- Job: the top of a disinfection robot's body. It keeps chlorine spray off the machinery and carries only leads, hoses and small fittings.
- Datum: x rearward, y right, z up from the floor.
- Outline, welded to the side walls: x −290 to 275, y ±260, rear corners R30. The front corners are cut from (−254, ±260) to (−290, ±196). A can bay takes x −290 to −141, y ±152.
- A turning hub, 78 in diameter, rises at (165, 0). The disc on it has its underside at z = 412, and its skirt reaches down to 404.
- A splash collar, 88.9 outside, 1.5 thick and 8 high, is welded on top of the deck round the hub's hole.
- Bearing and supports inside reach z = 388 behind x = 47. Forward of x = −80 nothing fixed stands above 300.
- A drain cup, 48 bore, seals from below at (155, −148).
- To pass through: a cable plug 36 across, an 8 mm tube and a 6 mm hose.
- To mount in front: an M12 hose union and a 22 mm stop button.
- 5 a year.

The deck must shed liquid, clear a turning hub and weld to thin walls. I cut it from 1.2 mm stainless 304 by laser and fold it in three bends, which needs no tooling of its own.

The rear lies at z = 402. That clears the bearing by 12.8 mm under the sheet and leaves 2 mm below the skirt. In front the sheet drops to 332, since nothing inside needs the height.

Between the two levels stand a 38 mm riser and a 35° slope. The lines pass through the slope, where liquid runs off instead of standing round the grommets. One hole is 40 mm, so the 36 mm plug goes through. The other two are 22 mm, for sealing grommets.

The hub's hole is 83.9 mm, which leaves 3 mm all round. The splash collar's bore is 85.9 mm, so it stands on the sheet 1 mm back from the hole's edge. It keeps liquid on the deck from running down onto the bearing, and its top at z = 410 clears the disc by 2 mm. The drain hole is 40 mm, so its edge lies 4 mm inside the cup's bore and drips fall into the cup. The union's hole (12.5) and the stop button's (22.4) sit on the low shoulder to the right of the can.

CAD program (build123d, mm):

```python
"""Deck."""

from functools import cache
from math import atan2, cos, degrees, radians, sin
from build123d import *

UP = (0, 0, 1)
DOWN = (0, 0, -1)
RIGHT = (0, 1, 0)
SHEET, BEND_R = 1.2, 1.5
SHELL_HALF, SHELL_REAR, SHELL_FRONT, REAR_R = 260, 275, -290, 30
CHAMFER_X, CHAMFER_Y = -254, 196
STEP_Z = 332
RISER_Z = 370
DECK_Z = 402
RISER_X, DECK_X = -128, -82
BAY_X, BAY_HALF = -141, 152
DECK_HOLE, DECK_HOLE_AT = 40, (155, -148)
COLLAR_D = 88.9
GROMMET_HOLE, ENTRY_HOLE, GROMMET_Y = 22, 40, (0, 70, 175)  # the arm's plug passes through the entry's hole
BULKHEAD_HOLE, BULKHEAD_AT = 12.5, (-205, 172)
OPENING_HALF = 210
HATCH_PARTS = {"Stop button": (-165, 340, 22), "Main switch": (165, 340, 22), "Charge socket": (165, 290, 16),
               "Camera": (0, 315, 16), "Antenna": (-70, 315, 16), "Reset button": (-165, 285, 16), "Brake release": (100, 315, 22)}  # y, z, thread
PANEL_PLAY = 0.4  # IEC 60947-5-1 panel holes
FRONT_STOP_AT = (-235, 215)  # a second stop button, away from the arm
J1_X = 165


def frame(origin, z=UP, x=None):
    return Plane(origin, x_dir=x, z_dir=z).location


def facing(way, points, x=None):
    return [frame(p, way, x) for p in points]


def polar(r, angle, centre=(0, 0)):
    return centre[0] + r * cos(radians(angle)), centre[1] + r * sin(radians(angle))


def spot(place, *point):
    return tuple((place * Pos(*point)).position)


def way(place, direction):
    return tuple(Vector(spot(place, *direction)) - place.position)


def rounded(corners):
    """A polygon; a third number rounds that corner."""
    with BuildSketch() as sketch:
        Polygon(*[c[:2] for c in corners], align=None)
        for c in corners:
            if len(c) > 2:
                fillet(sketch.vertices().sort_by_distance((*c[:2], 0))[0], c[2])
    return sketch.sketch


def faces_of_strip(path, t, radii):
    """Both faces of a bent sheet that lies to the left of path, as corners with their radii."""
    heading = [degrees(atan2(b[1] - a[1], b[0] - a[0])) for a, b in zip(path, path[1:])]
    near, far = [path[0]], [polar(t, heading[0] + 90, path[0])]
    for p, a, b, r in zip(path[1:], heading, heading[1:], radii):
        turn = (b - a + 180) % 360 - 180
        near.append((*p, r + t * (turn > 0)))
        far.append((*polar(t / cos(radians(turn / 2)), a + turn / 2 + 90, p), r + t * (turn < 0)))
    return near + [path[-1]], far + [polar(t, heading[-1] + 90, path[-1])]


def strip(path, t, radii):
    near, far = faces_of_strip(path, t, radii)
    return rounded(near + far[::-1])


def rod(d, length, points=((0, 0, 0),), along=UP, mode=Mode.ADD):
    with Locations(*facing(along, points)):
        Cylinder(d / 2, length, align=(Align.CENTER, Align.CENTER, Align.MIN), mode=mode)


def drill(d, depth, points=((0, 0, 0),), along=UP):
    rod(d, depth, points, along, Mode.SUBTRACT)


SLOPE = frame(((DECK_X + RISER_X) / 2, 0, (DECK_Z + RISER_Z) / 2), (RISER_Z - DECK_Z, 0, DECK_X - RISER_X), RIGHT)
DECK_PATH = [(SHELL_REAR, DECK_Z), (DECK_X, DECK_Z), (RISER_X, RISER_Z), (RISER_X, STEP_Z), (SHELL_FRONT, STEP_Z)]
SIDE_PATH = [(SHELL_REAR, OPENING_HALF), (SHELL_REAR, SHELL_HALF), (CHAMFER_X, SHELL_HALF), (SHELL_FRONT, CHAMFER_Y), (SHELL_FRONT, BAY_HALF)]
SIDE_RADII = (REAR_R - SHEET, BEND_R, BEND_R)


@cache
def make_deck():
    half = faces_of_strip(SIDE_PATH, SHEET, SIDE_RADII)[0][1:] + [(BAY_X, BAY_HALF, BEND_R)]
    with BuildPart() as part:
        extrude(Plane.XZ * strip(DECK_PATH, SHEET, [BEND_R] * 3), SHELL_HALF, both=True)
        extrude(rounded(half + [(x, -y, *r) for x, y, *r in half[::-1]]), DECK_Z + 1, mode=Mode.INTERSECT)
        drill(COLLAR_D - 5, SHEET, [(J1_X, 0, DECK_Z)], DOWN)
        drill(DECK_HOLE, SHEET, [(*DECK_HOLE_AT, DECK_Z)], DOWN)
        drill(BULKHEAD_HOLE, SHEET, [(*BULKHEAD_AT, STEP_Z)], DOWN)
        drill(HATCH_PARTS["Stop button"][2] + PANEL_PLAY, SHEET, [(*FRONT_STOP_AT, STEP_Z)], DOWN)
        for y, d in zip(GROMMET_Y, (ENTRY_HOLE, GROMMET_HOLE, GROMMET_HOLE)):
            drill(d, SHEET, [spot(SLOPE, y, 0, 0)], way(SLOPE, DOWN))
    return part.part


result = make_deck()
```
